An owner tightens a battery clamp by hand with two of these, so we need 60,000 a year. Each runs on a fixed 7/16-14 UNC rod and presses on a flat ring, 19 mm across with an 11.4 mm hole. Take the ring's face and the rod's axis as datum.

The rod's tip stands 22 mm above the ring with the highest battery and 47 mm with the lowest. The last 1.5 mm of the tip is chamfered. At least 13 mm of thread must hold.

On one side a rib rises from the ring's level, in a blend that starts 9 mm from the axis, and reaches 8 mm high at 23 mm. The knob must turn freely over it.

The clamp needs 200 N per rod, lasting for years; a strong hand may reach 500 N. Expect wet hands, salt water and acid. The knob may fall on the battery posts, so it must not conduct.

With the rod's tip anywhere from 22 to 47 mm up, the thread has to go right through. The knob is 23 mm high, which uses all the rod there is on the highest battery: about 20 mm of thread holds, 1.8 diameters.

A 34 mm grip sitting on the ring would strike the rib. It therefore sits on an 18.5 mm hub, 14 mm up, 6 mm higher than the rib's top.

At a friction of 0.2, 200 N takes about 0.6 N m, or 35 N at the rim. Three scallops give wet fingers a hold.

Glass-filled PP resists the acid, does not conduct and creeps less than plain PP. The knob is injection moulded on a core that unscrews. The lobes are cored from below, leaving 2 mm side walls and a 3 mm top, so they do not sink. A small chamfer at the hub's face helps the thread start.

The part in CadQuery (millimetres):

```python
"""Knob. Stands on its hub, one lobe toward +x."""

import math

import cadquery as cq

root_r = 0.8
draft = 1
thread_d = 11.1
knob_d, grip_h, grip_r = 34, 9, 3
knob_h = 23
hub_d, lead_in, mouth = 18.5, 0.4, 1
lobes, scallop_r, scallop_at, scallop_edge_r = 3, 9, 19, 0.6
lobe_wall = 2  # the lobes are cored from below

under = knob_h - grip_h
grip_plane = cq.Workplane("XY", origin=(0, 0, under))

knob = (
    grip_plane.circle(knob_d / 2)
    .extrude(grip_h, taper=draft)
    .edges(">Z")
    .fillet(grip_r)
)

scallops = (
    grip_plane.polarArray(scallop_at, 180 / lobes, 360, lobes)
    .circle(scallop_r)
    .extrude(grip_h, taper=-draft)
)
knob = knob.cut(scallops)
# the scallop walls lie nearer the axis than the outer walls of the lobes
knob = (
    knob.faces("%CONE")
    .filter(lambda f: math.hypot(f.Center().x, f.Center().y) < knob_d / 2 - grip_r)
    .edges("not <Z")
    .fillet(scallop_edge_r)
)

core_h = grip_h - grip_r
core = (
    grip_plane.circle(knob_d / 2 - lobe_wall)
    .extrude(core_h, taper=draft)
    .cut(
        grip_plane.polarArray(scallop_at, 180 / lobes, 360, lobes)
        .circle(scallop_r + lobe_wall)
        .extrude(core_h, taper=-draft)
    )
)
knob = knob.cut(core)
# roof of the core, between the rim and the top
knob = knob.faces("|Z").faces("<Z[1]").edges().fillet(root_r)

hub = cq.Workplane("XY").circle(hub_d / 2).extrude(knob_h - lobe_wall, taper=-draft)
knob = knob.union(hub)
knob = knob.faces(">Z").workplane(origin=(0, 0, knob_h)).hole(thread_d)
knob = knob.faces("<Z").edges(cq.selectors.RadiusNthSelector(0)).chamfer(lead_in)
knob = knob.faces(">Z").edges(cq.selectors.RadiusNthSelector(0)).chamfer(mouth)

result = knob
```
